This piece joins a plastic flywheel to a hardened, ground 2.3 mm motor shaft. It sits between two bearings: measured along the shaft from the face of the lower one, the upper one begins at 5.5 mm. It must rub on neither.

The flywheel's plastic centre is 14.5 mm across and lies between 0.5 and 4.5 mm on the same scale. It is moulded round your piece.

The wheel runs at 4,300 rpm. The motor gives at most 6 mN·m, but a child who turns the toy over puts a tilting moment of 0.5 N·m through the joint. It must run true, since the wheel is balanced before it goes on the shaft. We need 60,000 a year for a toy used in dry rooms.

A plastic bore would creep and let go of the shaft, so the grip is metal. Brass C260 heads well.

The hub is 5.5 mm across and 4.9 long, which leaves 0.3 mm to each bearing. Its bore is 0.02 mm under the shaft, with a chamfer at the lower end to start the press.

The tilting moment has to pass into the plastic, so a flange 11 mm across and 1.6 thick stands in the middle. Its two faces bear on the moulding, which still has 1.75 mm outside the rim. A knurl on the rim stops it from turning.

The flange is upset from wire at one blow, which wastes far less brass than turning it from 11 mm bar. Drilling and reaming follow.

CAD program (FreeCAD, mm):

```python
"""Rotor hub. Moulded into the flywheel's plastic centre and pressed on the shaft; the knurl on its flange is left plain.
The shaft lies on z; the lower bearing's face is at z = 15, and the upper bearing begins at z = 20.5."""

import FreeCAD as App
import Part
from FreeCAD import Vector

LEAD_IN = 0.3
SHAFT_PRESS = 0.02
SHAFT_D = 2.3
HUB_D, HUB_Z, HUB_FLANGE_D, HUB_FLANGE_Z = 5.5, (15.3, 20.2), 11, (16.7, 18.3)  # brass hub between the two bearings


def disc(diameter, z):
    """A cylinder on the shaft's axis between two levels."""
    return Part.makeCylinder(diameter / 2, z[1] - z[0], Vector(0, 0, z[0]))


def lead_in(diameter, z):
    """The cone that chamfers the mouth of a hole which runs up from z."""
    radius = diameter / 2
    return Part.makeCone(radius + LEAD_IN, radius - 0.5 * LEAD_IN, 1.5 * LEAD_IN, Vector(0, 0, z))


hub = disc(HUB_D, HUB_Z).fuse(disc(HUB_FLANGE_D, HUB_FLANGE_Z)).removeSplitter()
hub = hub.cut(disc(SHAFT_D - SHAFT_PRESS, HUB_Z))
hub = hub.cut(lead_in(SHAFT_D - SHAFT_PRESS, HUB_Z[0]))

result = hub.removeSplitter()
Part.show(result)
```
